Where a robot's cable conduit enters the base from above, a removable plate has to hold the conduit's gland. The harness arrives with its plugs already on, so the opening must be freed by lifting this plate.

Measured from the shoulder axis, x forward:
- Pocket in the base's top: x = -148 (open to the rear) to -98, y = ±40, front corners R8, 4.76 mm deep. The plate ends flush with the top.
- M3 threads at x = -133 and -106, y = ±32.
- Gland: M32 × 1.5, thread 10 mm long, axis at x = -126, y = 0. Below it the base has a round way of only 34 mm.

The conduit sways with every move of the arm and tugs at the gland. 1,500 a year, indoors, visible.

The usual lock nut for an M32 gland measures 36 mm across flats and won't enter the 34 mm way below. So the plate itself carries the thread. At 4.76 mm thick it gives about three turns of the 1.5 mm pitch, where thin sheet would give one.

I take 6061-T6 aluminium plate: it threads cleanly and comes in this thickness, so the faces need no milling. The outline is laser-cut with 0.4 mm of play at the sides and front. The M32 thread and the countersinks are then cut on the mill.

Four M3 countersunk screws keep the top flush. They stand 27 mm apart along x and 64 mm across, round the gland, to hold the plate down when the conduit sways. It is painted, with threads and seats masked.

The part in CadQuery (millimetres):

```python
"""Top plate."""

import cadquery as cq


def paired(*places):
    """Each place, and its twin across the x axis."""
    return [(x, side * y) for x, y in places for side in (-1, 1)]


CLEAR = {3: 3.4, 4: 4.5, 5: 5.5, 8: 9}
SUNK_D = 6.8  # countersink for ISO 10642 M3
BASE_REAR = -148
BASE_GLAND = (-126, 0)
TOP_FRONT, TOP_HALF, TOP_T, TOP_SCREWS = -98, 40, 4.76, paired((-133, 32), (-106, 32))
GLAND_THREAD = 32

grow = -0.4
front, half = TOP_FRONT + grow, TOP_HALF + grow

plate = (
    cq.Workplane("XY", origin=(BASE_REAR, 0, 0))
    .box(front - BASE_REAR, 2 * half, TOP_T, centered=(False, True, False))
    .edges("|Z and >X")
    .fillet(8 + grow)
    .faces(">Z")
    .workplane(origin=(0, 0, TOP_T))
    .pushPoints([BASE_GLAND])
    .hole(GLAND_THREAD)
    .pushPoints(TOP_SCREWS)
    .cskHole(CLEAR[3], SUNK_D, 90)
)

result = plate
```
